The stator of an eight-pole servo motor is built from twelve separate stacks, each one tooth with its share of the yoke. This part is the single sheet of those stacks.

- Twelve stacks close into a ring inside a 54 mm frame bore, with 0.09 mm of shrink on diameter. They must locate on each other.
- The rotor is 31.3 mm across and needs 0.35 mm of running gap.
- Stack length 48 mm.
- Each tooth is wound in the open before the ring is closed: 49 turns of 0.56 mm wire.
- End insulators locate by a 1.1 mm peg, 24.3 mm from the axis on the tooth's centre line.
- A 2 mm pin between stator and frame, half in each, stops the ring turning at 3.8 N m.
- Field frequency 200 Hz at the rating, 333 Hz at top speed.
- About 49 million a year.

At 200 to 333 Hz thick sheet would lose too much to eddy currents, so this is 0.35 mm M270-35A. With 49 million a year, only stamping comes into question. 137 sheets make 47.95 mm.

The tooth is 4.6 mm wide. The yoke is 3.2 mm deep behind it and 2.4 mm at the joints. Each yoke side carries about half the tooth's flux, so both work about equally hard and the rest of the slot goes to copper. The tip widens to 7.2 mm, which leaves openings of about 1.1 mm at the 32 mm bore. That is possible because the wire never has to pass through them.

A half-round tongue of 0.5 mm radius on one side enters a groove with 0.02 mm more radius on the next segment. The peg hole is 1.2 mm. Every sheet has the half-round pin notch in its back, so one tool makes them all, though only one stack uses it.

The model, in FreeCAD:

```python
"""Stator lamination."""

import math
import FreeCAD as App
import Part
from FreeCAD import Vector

FRAME_BORE = 54
SEGMENTS = 12
SHEET = 0.35
SECTOR = 360 / SEGMENTS
SHRINK = 0.09  # the frame is warmed to go over the stator
STATOR_R, BORE_R = (FRAME_BORE + SHRINK) / 2, 16
TOOTH_W, YOKE_Y, SHOULDER_Y, SHOULDER_SLOPE, TIP_W, SLOT_CORNER = 4.6, 23.8, 16.9, 30, 7.2, 0.5
TONGUE_AT, TONGUE_R, TONGUE_PLAY = 25.8, 0.5, 0.02
PEG_AT = 24.3
PEG_HOLE = 1.2
STATOR_KEY_D = 2
KEY_NOTCH_PLAY = 0.04


def polar(r, angle):
    return Vector(r * math.cos(math.radians(angle)), r * math.sin(math.radians(angle)), 0)


def lean(length, angle):
    """How far a face at that angle moves over a length."""
    return length * math.tan(math.radians(angle))


def segment():
    half, tooth, tip = SECTOR / 2, TOOTH_W / 2, TIP_W / 2
    side = [polar(STATOR_R, 90 - half), Vector(lean(YOKE_Y, half), YOKE_Y, 0),
            Vector(tooth, YOKE_Y, 0), Vector(tooth, SHOULDER_Y, 0),
            Vector(tip, SHOULDER_Y - lean(tip - tooth, SHOULDER_SLOPE), 0),
            Vector(tip, math.sqrt(BORE_R**2 - tip**2), 0)]
    other = [Vector(-p.x, p.y, 0) for p in side]
    outline = Part.Wire(
        [Part.Arc(other[0], Vector(0, STATOR_R, 0), side[0]).toShape()]
        + Part.makePolygon(side).Edges
        + [Part.Arc(side[-1], Vector(0, BORE_R, 0), other[-1]).toShape()]
        + Part.makePolygon(other[::-1]).Edges
    )
    body = Part.Face(outline).extrude(Vector(0, 0, SHEET))
    corners = [e for e in body.Edges
               if abs(abs(e.CenterOfMass.x) - tooth) < 1e-6 and abs(e.CenterOfMass.z - SHEET / 2) < 1e-6]
    body = body.makeFillet(SLOT_CORNER, corners)
    body = body.fuse(Part.makeCylinder(TONGUE_R, SHEET, polar(TONGUE_AT, 90 + half))).removeSplitter()
    body = body.cut(Part.makeCylinder(TONGUE_R + TONGUE_PLAY, SHEET, polar(TONGUE_AT, 90 - half)))
    return body.cut(Part.makeCylinder((STATOR_KEY_D + KEY_NOTCH_PLAY) / 2, SHEET, Vector(0, STATOR_R, 0)))


lamination = segment().cut(Part.makeCylinder(PEG_HOLE / 2, SHEET, Vector(0, PEG_AT, 0)))

result = lamination
Part.show(result)
```
